At each rear corner of a robot's lower frame a swivel castor has to be mounted, and the corner itself needs bracing against racking. The datum is the point where the axes of the rear and side rails cross. The rear rail runs along one axis, and the side rail ends against its front face. Both are 40 mm wide, take M8 slot nuts from below, and have their undersides 103 mm above the floor. The castor is 95 mm high, with a 60 x 60 mm top plate 2.5 mm thick and four holes for M6 on a 48 mm square, centred 53 mm inboard and 5 mm rearward. It trails by 24 mm and may carry 300 N. Beyond 45 mm rearward a shoe must reach its brake pedal. Twenty a year, ten for each side.

The heights fix the thickness: 103 less 95 leaves 8 mm. That suits the castor as well, since M6 x 10 screws through its 2.5 mm top find 7.5 mm of thread, and no nuts are needed above.

I laser-cut the plate from 5052, 135 x 113 mm. Three M8 screws hold it: one at the datum, one 100 mm inboard on the rear rail, and one 60 mm forward on the side rail. This triangle braces the corner. The inboard screw's head clears the castor's top by about 10 mm. The rear edge, at 38 mm, just covers that top and stays short of the shoe.

With the castor trailing, 300 N act 9 mm behind the rail's edge. That is 2.7 N m on 1,440 mm³, about 2 MPa. All holes go straight through, so the same plate, turned over, serves the other side.

The part in CadQuery (millimetres):

```python
"""Castor plate. Braces a rear corner of the lower frame, and is tapped M6 through for a castor plate of 48 x 48 holes; the other side's is turned over.
X points outboard and Y rearward; the origin lies in the plate's underside, 28 mm below the point where the rails' axes cross."""

import cadquery as cq

PROFILE = 40
HALF = PROFILE / 2
M8_CLEAR = 9
PLATE_R = 5
RAIL_X = 245
FRONT_Y = -400
RAIL_LENGTH = 730
REAR_Y = FRONT_Y + RAIL_LENGTH
CASTOR_X = 192
CASTOR_Y = 355
CASTOR_HOLES = 48
CORNER_PLATE, CORNER_REAR, CORNER_THICK, CORNER_BOLT = (135, 113), 38, 8, (100, 60)
corners = lambda a, b: [(x * a / 2, y * b / 2) for x in (-1, 1) for y in (-1, 1)]
CORNER_BOLTS = [(0, 0), (-CORNER_BOLT[0], 0), (0, -CORNER_BOLT[1])]
CORNER_CASTOR = [(CASTOR_X - RAIL_X + x, CASTOR_Y - REAR_Y - HALF + y) for x, y in corners(CASTOR_HOLES, CASTOR_HOLES)]

plate = (
    cq.Workplane("XY")
    .box(*CORNER_PLATE, CORNER_THICK, centered=False)
    .translate((HALF - CORNER_PLATE[0], CORNER_REAR - CORNER_PLATE[1], 0))
    .edges("|Z")
    .fillet(PLATE_R)
    .faces(">Z")
    .workplane(origin=(0, 0, 0))
    .pushPoints(CORNER_BOLTS)
    .hole(M8_CLEAR)
    .pushPoints(CORNER_CASTOR)
    .hole(6)
)

result = plate
```
